The freezing barrel of a soft-serve machine needs a rear end. It closes the barrel, guides the beater's shaft and lines up the gearbox behind. All depths run back from the barrel's rear end.

- Barrel: 90 bore, 96 outside, stainless.
- A 6 mm stainless plate surrounds the joint, from 0 to 6, with a 96.4 hole.
- Shaft: 18, in a plain bush 22 outside and about 8 long.
- A face seal on the shaft presses a ring, 24 to 32 across, on the inner face.
- Gearbox: its face is at 26, with a register 60 H8 and 3 deep, which must run true with the bush.
- Mix that gets past the seal must drop out below, between 6 and 26, never into the gearbox.
- Pressure 0.3 bar, food contact, 185 rpm. 120 a year.

Everything here is round and must share one axis, so I turn it in one piece from 304. It is welded to barrel and plate.

A 2 mm spigot of 89.9 mm enters the barrel. The seam is welded right through it, so that no gap is left for milk. Behind it a 96 mm disc fills the plate's thickness. That makes an 8 mm wall at the centre, as long as the bush needs. The pressure pushes on it with only 0.03 × 6,360 = 190 N. Its inner face is turned flat for the seal's ring.

Toward the gearbox stands a sleeve, 59.96 mm outside and 48 bore. It ends at 28.5, so it enters the register by 2.5 mm and doesn't touch bottom. Sleeve and bush seat are cut in one chucking, which is what makes shaft and gearbox true to each other.

A 10 mm hole through the sleeve's underside, at 13, lets leaked mix fall out before it reaches the gearbox.

The part in OpenSCAD (millimetres):

```openscad
// Rear shell. Closes the cylinder, whose seam is welded through the spigot.
// The beater's seal runs on its face; the bush's seat and the lantern that
// centres the gearbox are turned in one chucking. z = 0 is the barrel's rear
// end, z runs back, and +y is down.

$fn = 192;

CYLINDER_D = 96;
CYLINDER_WALL = 3;
BULKHEAD_T = 6;
HEAD_PILOT = [CYLINDER_D - 2 * CYLINDER_WALL - 0.2, 3];  // diameter and length of the pilot on the door at the barrel's front end; the spigot here is 0.1 wider
BEATER_BUSH = 22;
GEARBOX_GAP = 20;
REAR_SPIGOT = 2;     // the rear shell enters the cylinder so far
LANTERN = [60, 48];  // the lantern's outside and bore
REGISTER = 3;        // the depth of the gearbox's register
FIT = 0.04;
LEAD_IN = 0.5;

LANTERN_END = BULKHEAD_T + GEARBOX_GAP + REGISTER - 0.5;
LANTERN_DRAIN = [10, 8];  // diameter and depth
eps = 0.01;

module rear_shell() {
    bush_r = BEATER_BUSH / 2;
    spigot_r = (HEAD_PILOT[0] + 0.1) / 2;
    lantern_r = (LANTERN[0] - FIT) / 2;
    bore_r = LANTERN[1] / 2;

    rotate_extrude()
        polygon([
            [bush_r, -REAR_SPIGOT],
            [spigot_r, -REAR_SPIGOT],
            [spigot_r, 0],
            [CYLINDER_D / 2, 0],
            [CYLINDER_D / 2, BULKHEAD_T],
            [lantern_r, BULKHEAD_T],
            [lantern_r, LANTERN_END - LEAD_IN],
            [lantern_r - LEAD_IN, LANTERN_END],
            [bore_r, LANTERN_END],
            [bore_r, BULKHEAD_T],
            [bush_r + LEAD_IN, BULKHEAD_T],
            [bush_r, BULKHEAD_T - LEAD_IN]
        ]);
}

module lantern_drain() {
    translate([0, LANTERN[0] / 2 - LANTERN_DRAIN[1], BULKHEAD_T + 7])
        rotate([-90, 0, 0])
            cylinder(d = LANTERN_DRAIN[0], h = LANTERN_DRAIN[1] + eps);
}

difference() {
    rear_shell();
    lantern_drain();
}
```
